A travelling steel frame rides on ball carriages, two in line under each of its four shoes. Please design the seat between a shoe and its two carriages.

Take the rail's centre line, midway between the carriages, as datum. The carriages' centres are 60 mm either side along the rail. Each has a steel top face 78 mm long and 70 mm wide, with four M8 threads at 45 mm along and 57 mm across. Screws come down through the shoe, a welded 15.9 mm plate. The shoe is at least 220 mm long and ends 50 mm outboard of the rail. A beam stands 150 mm inboard.

Each carriage bears up to 5 kN. Both must sit in one plane, although the frame distorts when welded. It works indoors, in dust. We need 160 a year.

Two carriages on one rail need a common flat face, and a welded plate won't give it. A separate raised pad can be welded on and then ground, without touching the rest of the shoe.

The carriages' steel faces span 120 + 78 = 198 mm, so the pad is 200 mm long. It is 70 mm wide, like the carriages, and 6 mm thick. That stays inside the 220 mm shoe and short of its outer edge.

Pressure is only 5,000 / (78 x 70) = 0.9 MPa, so S235 flat bar is enough. It is sawn, drilled, welded on, ground with the frame's other seats and powder coated with that face masked. Eight 9 mm holes match the M8 threads: 37.5 and 82.5 mm either side of the middle, and 28.5 mm either side of the rail's line. The 1 mm of clearance lets the carriages line up on the rail before the screws are tightened.

The model, in build123d:

```python
"""Shoe pad."""

from types import SimpleNamespace as Sizes
from build123d import *

Z = Vector(0, 0, 1)
CLEAR = {4: 4.5, 5: 5.5, 6: 6.6, 8: 9, 10: 11, 12: 13.5, 16: 17.5, 24: 25}
GUIDEWAY = Sizes(w=23, h=22, waist=16.6, sink=9, top=36, block_w=70, block_l=104, steel_l=78, body_w=47, flange=14, along=45, across=57, pitch=60)
SHOE_PAD = (70, 200, 6)
BLOCK_SPAN = 120


def pair(span, about=0):
    return (about - span / 2, about + span / 2)


def bosses(points, way, d, depth, mode=Mode.ADD):
    with Locations(*[Plane(origin=point, z_dir=way).location for point in points]):
        Cylinder(d / 2, depth, align=(Align.CENTER, Align.CENTER, Align.MIN), mode=mode)


def holes(points, way, d, depth):
    bosses(points, way, d, depth, Mode.SUBTRACT)


def pierce(points, way, d, reach=20):
    """Holes right through, from points on the middle plane."""
    holes([Vector(point) - way * reach for point in points], way, d, 2 * reach)


def block_screws(along, across):
    return [(a, b) for a in pair(GUIDEWAY.along, along) for b in pair(GUIDEWAY.across, across)]


def shoe_screws(x, y, z):
    return [(across, along, z) for at in pair(BLOCK_SPAN, y) for along, across in block_screws(at, x)]


with BuildPart() as pad:
    Box(SHOE_PAD[1], SHOE_PAD[0], SHOE_PAD[2])
    pierce([(along, across, 0) for across, along, _ in shoe_screws(0, 0, 0)], Z, CLEAR[8])

result = pad.part
```
